Floor and side walls of a robot's operating head, 600 a year. Datum: middle of the head's underside, y rearward, z up, mm.

It lies on a tube 28.6 deep along x, fixed by M4 at (±35, 0) and (±85, 0) under two clamping plates 66 × 24, centred at (±60, 0). A 20 mm cable conduit comes up through the datum.

A hood of 1.2 mm sheet, 196 wide and open at both sides, drops over it. Its front starts at y −96 and leans back 20 degrees, its rear starts at y 90 and leans forward 30, and its top is at z 110. Its lower lips rest on the floor, with M3 threads at (±70, −82) and (±70, 75).

A circuit board stands 8 above the underside on M3 at (±45, −67) and (±45, −19). Fingers press the hood's front with 20 N. Mist settles outside.

The hood leaves both sides open, so the floor and two cheeks can be one U-shaped piece: laser cut from 1.21 mm DC01, brushed, bent twice and powder coated. Separate cheeks would need fixings in view.

It is 194 mm wide, so the cheeks stand 1 mm inside the hood's edges. They follow its slopes of 20 and 30 degrees and end 0.5 to 0.8 mm from its inner faces. That lets the hood drop on without scraping and leaves only a fine gap.

The floor is thin for a screwed joint, but the clamping plates spread the load onto the tube, and a finger's 20 N is small. Four 4.5 mm holes take the M4 screws. Four of 3.4 mm let the hood be screwed from below, out of sight. The board stands on self-clinching standoffs in 4.2 mm holes, and a 21 mm hole clears the conduit.

The part in FreeCAD (millimetres):

```python
"""Head base. The head's floor with both cheeks."""

import math
import FreeCAD as App
import Part
from FreeCAD import Vector

SKIN = 1.21
CLEAR = {3: 3.4, 4: 4.5, 5: 5.5, 6: 6.6, 10: 11}  # ISO 273 clearance holes
STANDOFF = {3: 4.2, 4: 7.1}  # holes for self-clinching standoffs


def both(*spots):
    """The spots and their mirror images across the robot's middle."""
    return [(s * p[0], *p[1:]) for p in spots for s in (1, -1)]


def grid(dx, dy, x=0, y=0):
    """The four corners of a rectangle of half sizes dx, dy about x, y."""
    return [(x + i * dx, y + j * dy) for j in (-1, 1) for i in (1, -1)]


def tan(degrees):
    return math.tan(math.radians(degrees))


HEAD_SCREWS = both((35, 0), (85, 0))
FRAME_CABLE = 20
HEAD_HALF, HEAD_H, HEAD_FRONT, HEAD_REAR, FACE_LEAN, NAPE_LEAN = 98, 110, -96, 90, 20, 30
HOOD_SCREWS = both((70, -82), (70, 75))
INTERFACE_Y = -43
INTERFACE_SCREWS = grid(45, 24)


def trough(half, front, rear, z0, z1, radius):
    """A block with its two long bottom edges rounded."""
    block = Part.makeBox(2 * half, rear - front, z1 - z0, Vector(-half, front, z0))
    edges = [e for e in block.Edges if abs(e.CenterOfMass.z - z0) < 0.01 and abs(e.CenterOfMass.x) > 1]
    return block.makeFillet(radius, edges)


def holes(d, z0, z1, spots=((0, 0),)):
    return [Part.makeCylinder(d / 2, z1 - z0, Vector(x, y, z0)) for x, y in spots]


half, top, foot = HEAD_HALF - 1, HEAD_H - SKIN - 0.5, 2 * SKIN + 1.5
front, rear = HEAD_FRONT + 3, HEAD_REAR - 3.8

outer = trough(half, front, rear, 0, top, 2 * SKIN)
inner = trough(half - SKIN, front - 1, rear + 1, SKIN, top + 1, SKIN)
part = outer.cut(inner)

cheek = [(front, 0), (rear, 0), (rear, foot), (rear - (top - foot) * tan(NAPE_LEAN), top), (front + (top - foot) * tan(FACE_LEAN), top), (front, foot)]
points = [Vector(-HEAD_HALF, y, z) for y, z in cheek]
profile = Part.Face(Part.makePolygon(points + points[:1]))
side = profile.extrude(Vector(2 * HEAD_HALF, 0, 0))
corners = [e for e in side.Edges if abs(e.CenterOfMass.z - top) < 0.01 and abs(e.CenterOfMass.x) < 0.01]
part = part.common(side.makeFillet(3, corners))

part = part.cut(
    holes(FRAME_CABLE + 1, 0, SKIN)
    + holes(CLEAR[4], 0, SKIN, HEAD_SCREWS)
    + holes(CLEAR[3], 0, SKIN, HOOD_SCREWS)
    + holes(STANDOFF[3], 0, SKIN, [(x, INTERFACE_Y + y) for x, y in INTERFACE_SCREWS])
)

result = part.removeSplitter()
Part.show(result)
```
